This part closes the underside of a toy handset below its two buttons. Datum: the floor under the middle of the button end; x lengthwise, z up.

The shell above meets it at z = 6.5, 32 mm wide with 5.5 mm corners and 1.3 mm walls. Its screw boss ends at (6.3, 0, 5) and takes a 2 mm screw with a 3.8 mm head. The switch board, 13.3 x 28.6 mm, centred at x = 8.3, has its underside at z = 7.7 and is stopped from above only. A hard thumb press comes down through it.

A two-core lead, 0.9 mm thick, enters at x = 0 through a notch in the shell's lower edge, 2.1 mm wide and 1.1 mm high, and runs under the board. Children will lift an 80 g toy by it. Bare solder lugs hang at x = 17, y = ±7.3, from z = 5, where the shell's cross wall in front of them ends, down to z = 1.8; switch pins end at x = 13.4, z = 5.8. They must never meet.

The battery cover starts at x = 17.4 and hooks over this part's floor. 20,000 a year.

Besides closing the shell, the cover must carry the board, grip the lead and keep bare metal apart. Moulded in ABS, it does all that with ribs on one floor, which draw straight out of the tool.

It is a shallow tray with 1.3 mm walls that ends at x = 17, leaving a 0.4 mm seam to the battery cover. Four ribs near the side walls rise to z = 7.7 and clamp the board, so a thumb's press goes down into the floor. They stand 0.2 mm inside the shell's walls and so locate the cover as well.

A cross rib at x = 2.9 stops 0.65 mm under the board. The 0.9 mm lead is squeezed there by 0.25 mm, to keep a tug off the solder.

Two ribs at x = 14.2, each 4 mm wide and up to z = 5, stand between lugs and pins. The screw's head sits in a 4.1 mm bore inside a cup that meets the shell's boss.

The model, in build123d:

```python
"""Switch cover."""

import math
from build123d import *

HANDSET_L, HANDSET_W, HANDSET_R = 81, 32, 5.5
HEAD_H = 21.5
BOTTOM_R = 3
SEAM_H = 6.5
COVER_SEAM_X, COVER_SEAM_W = 17.2, 0.4
COVER_PLAY = 0.2
SCALLOP_R, SCALLOP_DEPTH = 7, 1.3
WALL = 1.3
DRAFT = 1
RIB_DRAFT = 0.5
BUTTON_Y = 6.5
GUIDE_L = 3.5
FLANGE_T = 0.9
BUTTON_PLAY = 0.2  # between flange and collar, so that a button never holds its switch down
STOP_H = 0.4
COLLAR_Z = HEAD_H - GUIDE_L
BUTTON_Z = COLLAR_Z - BUTTON_PLAY - FLANGE_T - STOP_H
CLAMP_X, CLAMP_T, CLAMP_W, CLAMP_GAP = 2.9, 1, 7, 0.65  # the rib that squeezes the lead against the board
CASE_CLEAR_D = 2.2
CASE_HEAD_BORE = 4.1
BOSS_Z = 5
CUP_D = 6.1
FRONT_SCREW_X = 6.3
SEAT_Z = BOSS_Z - WALL  # where the screw's head bears
RIB_XS, RIB_T, RIB_IN = (6, 11.5), 1.1, 12.2  # the board rests on these ribs
BAY_EDGE_Z = BOSS_Z
BARRIER_X, BARRIER_W = 14.2, 4  # the ribs on the switch cover between the lugs and the switches' pins
SWITCH_H = 6.5
TRAVEL = 0.7  # of a button: all that the switch allows, 0.3 past its change-over
BOARD_T = 1.6
BOARD_TOP = BUTTON_Z - TRAVEL - SWITCH_H
BOARD_Z = BOARD_TOP - BOARD_T
UP = (Align.CENTER, Align.CENTER, Align.MIN)


def scallop(inset, way):
    """The finger scallop in the rear end, which deepens away from the seam."""
    with BuildPart() as part:
        with BuildSketch(Plane.XY.offset(SEAM_H)):
            with Locations((HANDSET_L + SCALLOP_R - SCALLOP_DEPTH, 0)):
                Circle(SCALLOP_R + inset)
        extrude(amount=way * HEAD_H, taper=-DRAFT)
    return part.part


def seam_outline(inset):
    with BuildSketch(Plane.XY.offset(SEAM_H)) as sketch:
        with Locations((HANDSET_L / 2, 0)):
            RectangleRounded(HANDSET_L - 2 * inset, HANDSET_W - 2 * inset, HANDSET_R - inset)
    return sketch.sketch


def tray_form(inset):
    """The handset below its seam, inset all round."""
    with BuildPart() as form:
        extrude(seam_outline(inset), amount=inset - SEAM_H, taper=DRAFT)
        fillet(form.edges().group_by(Axis.Z)[0], BOTTOM_R - inset)
        add(scallop(inset, -1), mode=Mode.SUBTRACT)
    return form.part


def rib_feet(z, inner, outer):
    """Where the board's four ribs cross the height z."""
    with BuildSketch(Plane.XY.offset(z)) as sketch:
        with Locations(*[(x, side * (inner + outer) / 2) for x in RIB_XS for side in (-1, 1)]):
            Rectangle(RIB_T, outer - inner)
    return sketch.sketch


def screw_cup(x, hole):
    """The boss round a recessed screw head, and the bore that is cut from it."""
    with BuildPart() as cup:
        with BuildSketch(Plane.XY.offset(BOSS_Z)):
            with Locations((x, 0)):
                Circle(CUP_D / 2)
        extrude(amount=WALL / 2 - BOSS_Z, taper=-DRAFT)
    with BuildPart() as bore:
        with BuildSketch(Plane.XY.offset(SEAT_Z)):
            with Locations((x, 0)):
                Circle(CASE_HEAD_BORE / 2)
        extrude(amount=-SEAM_H, taper=-DRAFT)
        with Locations((x, 0, SEAT_Z)):
            Cylinder(hole / 2, HEAD_H, align=UP)
    return cup.part, bore.part


def cover_end(side):
    """The drafted plane at which a cover ends; the cover lies on that side of it along x."""
    return Plane((COVER_SEAM_X + side * COVER_SEAM_W / 2, 0, SEAM_H), z_dir=(side, 0, math.tan(math.radians(DRAFT))))


cup, bore = screw_cup(FRONT_SCREW_X, CASE_CLEAR_D)
inside = HANDSET_W / 2 - WALL
with BuildPart() as cover:
    add(tray_form(0) - tray_form(WALL))
    split(bisect_by=cover_end(-1))
    add(cup)
    extrude(rib_feet(BOARD_Z, RIB_IN, inside - COVER_PLAY), amount=WALL / 2 - BOARD_Z, taper=-RIB_DRAFT)  # they clamp the board and locate the cover
    extrude(rib_feet(SEAM_H, inside - 1, inside + WALL / 2), amount=WALL - SEAM_H, taper=-RIB_DRAFT)
    with BuildSketch(Plane.XY.offset(BOARD_Z - CLAMP_GAP)):  # the lead's clamp
        with Locations((CLAMP_X, 0)):
            Rectangle(CLAMP_T, CLAMP_W)
    extrude(amount=WALL / 2 + CLAMP_GAP - BOARD_Z, taper=-RIB_DRAFT)
    with BuildSketch(Plane.XY.offset(BAY_EDGE_Z)):  # barriers in front of the solder lugs
        with Locations((BARRIER_X, -BUTTON_Y), (BARRIER_X, BUTTON_Y)):
            Rectangle(RIB_T, BARRIER_W)
    extrude(amount=WALL / 2 - BAY_EDGE_Z, taper=-RIB_DRAFT)
    add(bore, mode=Mode.SUBTRACT)

result = cover.part
```
